One of two facing jaws of an underwater gripper that works valves and tools. Datum, with the jaws closed: z outward from the palm, x from the middle plane between the jaws, y across.

Two parallel links carry the jaw on 12 mm pins along y, at (x 38, z 93) and (x 13, z 126). Both links are 40 mm wide in y, with ends of 12 and 10 mm radius, and swing 44° outward as the jaw opens. The pins are 60 mm long between head and clip.

The jaws must close round a 19 mm tool handle that lies along y at z 158, and pick up small things with their tips. Each presses with 4.3 kN when closed, and the pair carries 68 kg. The links' pull on the inner pin reaches 4.3 x 79 / 25 = 13.6 kN, when the tips grip at z 172. Seawater and hard knocks; 20 a year.

Knocks and seawater rule out anodised aluminium at the gripping face, so the jaw is milled from 316 billet.

Its lower part is a fork. A 40.5 mm slot takes both links with 0.25 mm a side, and the two cheeks fill the pins' 60 mm, 9.75 mm each. The inner pin's 13.6 kN then presses on them with 13,600 / (2 x 9.75 x 12) = 58 MPa. The slot ends at z 142, 6 mm beyond the inner link's end, and above it the jaw is solid.

From there it narrows from 60 to 26 mm across at z 172, so the tips reach into tight places. The gripping face stands 0.2 mm off the middle plane, so the jaws just clear each other when shut.

The handle groove is a 19 mm bore centred 2 mm beyond the middle plane. Each jaw holds less than half the handle, and the pair closes on the metal before the faces meet.

CAD program (FreeCAD, mm):

```python
"""Parallel jaw. Drawn closed, in the palm's coordinates."""

import math
import FreeCAD as App
import Part
from FreeCAD import Vector

EAST = Vector(1, 0, 0)
NORTH = Vector(0, 1, 0)


def wrap(*circles):
    """The outline drawn taut, anticlockwise, round circles (x, z, r); r = 0 is a corner."""
    normals = []
    for a, b in zip(circles, circles[1:] + circles[:1]):
        dx, dz = b[0] - a[0], b[1] - a[1]
        normals.append(math.atan2(dz, dx) - math.acos((a[2] - b[2]) / math.hypot(dx, dz)))
    bends = []
    for k, (x, z, r) in enumerate(circles):
        first, last = normals[k - 1], normals[k]
        sweep = (last - first) % (2 * math.pi)
        bends.append([Vector(x + r * math.cos(a), 0, z + r * math.sin(a)) for a in (first, first + sweep / 2, last)])
    edges = []
    for k, (start, middle, end) in enumerate(bends):
        if circles[k][2] > 0:
            edges.append(Part.Arc(start, middle, end).toShape())
        edges.append(Part.LineSegment(end, bends[(k + 1) % len(bends)][0]).toShape())
    return Part.Face(Part.Wire(edges))


LINK = 70
LINK_HALF = 20
CHEEK_HALF = 30
GRIP_PIN_D = 12
HUB_R = 12
TOE_R = 10
DRIVE_PIVOT = (38, 23)
IDLER_PIVOT = (13, 56)
JAW_TIP = 172
HANDLE_D = 19
HANDLE_Z = 158

outer = (DRIVE_PIVOT[0], DRIVE_PIVOT[1] + LINK)
inner = (IDLER_PIVOT[0], IDLER_PIVOT[1] + LINK)
root = IDLER_PIVOT[1] + LINK + TOE_R + 6

profile = wrap((*outer, HUB_R), (26, root - 4, 14), (7, JAW_TIP - 4, 4), (0.2, JAW_TIP, 0), (0.2, inner[1] - 8, 0))
profile.translate(NORTH * -CHEEK_HALF)
jaw = profile.extrude(NORTH * (2 * CHEEK_HALF))

front = [(-CHEEK_HALF, 0), (CHEEK_HALF, 0), (CHEEK_HALF, root + 2), (13, JAW_TIP), (-13, JAW_TIP), (-CHEEK_HALF, root + 2)]
front_wire = Part.makePolygon([Vector(-10, y, z) for y, z in front + front[:1]])
jaw = jaw.common(Part.Face(front_wire).extrude(EAST * 70))

slot = Part.makeBox(70, 2 * LINK_HALF + 0.5, root, Vector(-10, -LINK_HALF - 0.25, 0))
slot = slot.makeFillet(6.5, [e for e in slot.Edges if e.BoundBox.XLength > 69])
jaw = jaw.cut(slot)

for d, x, z in [(HANDLE_D, -2, HANDLE_Z), (GRIP_PIN_D, *outer), (GRIP_PIN_D, *inner)]:
    jaw = jaw.cut(Part.makeCylinder(d / 2, 2 * CHEEK_HALF, Vector(x, -CHEEK_HALF, z), NORTH))

result = jaw.removeSplitter()
Part.show(result)
```
